Cover plate over a mower's display, keys and stop button. Datum: x = 0 at its front edge, y = 0 on its centre line, z = 0 at its outer face.

- Lies in a well, x 0 to 133, y ±46, corner radius 13 mm, with 0.6 mm of room all round.
- A foam seal, 3 mm thick, lies on a ledge at z = -4.5 round a dry bay (x 4 to 83, y ±42); squeeze it to 2 mm.
- Display board's top at z = -13.4. Screws, 2.9 mm, come up through it at x 10 and 77, y ±35, and through a seat at the same height at (130, 0). They reach z = -6.
- Display: 29 × 42 mm at (31, 0), under a 34 × 47 mm film. Keypad film over it: x 7 to 78, y ±37. Both films are 0.5 mm.
- Five 9.4 mm keys at (61, 0), (55, ±20) and (68, ±20), on a rubber sheet 1.2 mm thick that is bonded under the plate (x 47 to 76, y ±28) and keeps the rain out.
- Stop button: 37 × 79 mm at (108, 0), with 4 mm of travel. Its flange, 41.4 × 83.4 mm and 2 mm thick, is sprung up against the plate with 5.5 N; a notch 7.2 mm across, round (130, 0), leaves room for a screw boss.
- Sun and rain.
- 10,000 a year.

The large opening for the stop button leaves only a 6 mm rail at the rear edge, and the button's springs push up on it. That decides most of the shape. The plate is moulded in ASA for the sun, 2.5 mm thick.

- Five bosses reach down to z = -13.4. Four clamp the display board and the foam; the fifth, behind the button, holds the rear rail down.
- A skirt, 8 mm deep and about 1.5 mm thick, runs round the sides and rear of the opening. It stiffens the rails and guides the button's flange.
- The opening has 0.4 mm of room round the button.
- The keypad film lies in a recess 0.5 mm deep, flush with the plate. The display's film lies 0.5 mm deeper, under the keypad's edge.
- The key holes are 11.4 mm wide, 1 mm more than each key all round, so that a rubber web can flex in them.

The model, in CadQuery:

```python
"""Console, in the whole mower's coordinates: the brief's datum lies at (100, -64, 222)."""

import math
import cadquery as cq

DRAFT = 1
FINE_DRAFT = 0.6
COVER_WALL = 2.5
PILOT = {2.9: 2.3, 3.5: 2.8, 4.2: 3.3}  # holes for thread-forming screws
BOSS = {2.9: 6.4, 3.5: 7.4, 4.2: 8.6}
CONSOLE_X, CONSOLE_Y, CONSOLE_Z, CONSOLE_R = (100, 233), (-110, -18), 222, 13
DRY_X = (104, 183)
WET_X = 186.2  # behind a partition, the stop button's bay is drained
CONSOLE_SCREWS = [(110, -99), (110, -29), (177, -99), (177, -29)]
LCD_AT, LCD_SIZE, LCD_R = (131, -64), (29, 42), 1.5
LCD_WINDOW = (LCD_SIZE[0] + 5, LCD_SIZE[1] + 5)  # lies under the keypad's edge
KEYS = [(155, -84), (168, -84), (161, -64), (155, -44), (168, -44)]
KEY_D = 9.4
KEY_WELL_D = KEY_D + 2
KEYPAD_X, KEYPAD_Y, KEYPAD_R, KEYPAD_T = (107, 178), (-101, -27), 6, 0.5
STOP_AT = (208, -64)
STOP_SIZE = (37, 79)
STOP_R = 6
REAR_SCREW = (CONSOLE_X[1] - 3, STOP_AT[1])
REAR_BOSS_D = 5.6
DISPLAY_Z = 207  # underside of the display board
BOARD_T = 1.6


def slope(degrees):
    return math.tan(math.radians(degrees))


def centred(at, size):
    return (at[0] - size[0] / 2, at[0] + size[0] / 2), (at[1] - size[1] / 2, at[1] + size[1] / 2)


def outline(xs, ys, z, r=0, grow=0):
    """A rectangle at height z, moved outward by grow, with corners of radius r before it grows."""
    sketch = cq.Sketch().rect(xs[1] - xs[0] + 2 * grow, ys[1] - ys[0] + 2 * grow)
    if r:
        sketch = sketch.vertices().fillet(r + grow)
    return sketch.moved(cq.Location(cq.Vector(sum(xs) / 2, sum(ys) / 2, z)))


def block(xs, ys, start, end, r=0, grow=0, draft=DRAFT):
    """An outline drawn from start to end, narrowing by the draft."""
    end_grow = grow - abs(end - start) * slope(draft)
    return (
        cq.Workplane("XY")
        .placeSketch(outline(xs, ys, start, r, grow), outline(xs, ys, end, r, end_grow))
        .loft(ruled=True)
    )


def pins(points, d, start, end, draft=FINE_DRAFT):
    """Round posts or core pins, d across at start and narrowing toward end."""
    return (
        cq.Workplane("XY", origin=(0, 0, start))
        .pushPoints(points)
        .circle(d / 2)
        .extrude(end - start, taper=draft)
    )


under, (x, y), (long, wide) = CONSOLE_Z - COVER_WALL, STOP_AT, STOP_SIZE
boss_face = DISPLAY_Z + BOARD_T

# guides the stop button's flange, and stiffens the rails that its springs push on
plan = (DRY_X[1] - STOP_R, x + long / 2), (y - wide / 2, y + wide / 2)
skirt = (
    block(*plan, under + 0.5, under - 8, STOP_R, 4.3, FINE_DRAFT)
    .cut(block(*plan, under + 0.5, under - 8, STOP_R, 2.7, -FINE_DRAFT))
    .cut(block((CONSOLE_X[0], WET_X + 1), CONSOLE_Y, CONSOLE_Z, under - 9, draft=-DRAFT))
)

# the keypad's seat
keypad_seat = (
    cq.Workplane("XY")
    .placeSketch(outline(KEYPAD_X, KEYPAD_Y, CONSOLE_Z, KEYPAD_R, 0.8))
    .extrude(-KEYPAD_T)
)

# the window's seat
window_seat = (
    cq.Workplane("XY")
    .placeSketch(outline(*centred(LCD_AT, LCD_WINDOW), CONSOLE_Z, LCD_R, 0.4))
    .extrude(-2 * KEYPAD_T)
)

lcd_opening = (
    cq.Workplane("XY")
    .placeSketch(outline(*centred(LCD_AT, (LCD_SIZE[0] + 1, LCD_SIZE[1] + 1)), CONSOLE_Z, LCD_R))
    .extrude(-COVER_WALL)
)
key_wells = (
    cq.Workplane("XY", origin=(0, 0, CONSOLE_Z))
    .pushPoints(KEYS)
    .circle(KEY_WELL_D / 2)
    .extrude(-COVER_WALL)
)
stop_opening = (
    cq.Workplane("XY")
    .placeSketch(outline(*centred(STOP_AT, STOP_SIZE), CONSOLE_Z, STOP_R, 0.4))
    .extrude(-COVER_WALL)
)

console = (
    block(CONSOLE_X, CONSOLE_Y, under, CONSOLE_Z, CONSOLE_R)
    .union(pins(CONSOLE_SCREWS, BOSS[2.9], boss_face, under + 0.5, -FINE_DRAFT))
    .union(pins([REAR_SCREW], REAR_BOSS_D, boss_face, under + 0.5, -FINE_DRAFT))
    .union(skirt)
    .cut(keypad_seat)
    .cut(window_seat)
    .cut(lcd_opening)
    .cut(key_wells)
    .cut(stop_opening)
    .cut(pins([*CONSOLE_SCREWS, REAR_SCREW], PILOT[2.9], boss_face, CONSOLE_Z - 2.3))
)

result = console
```
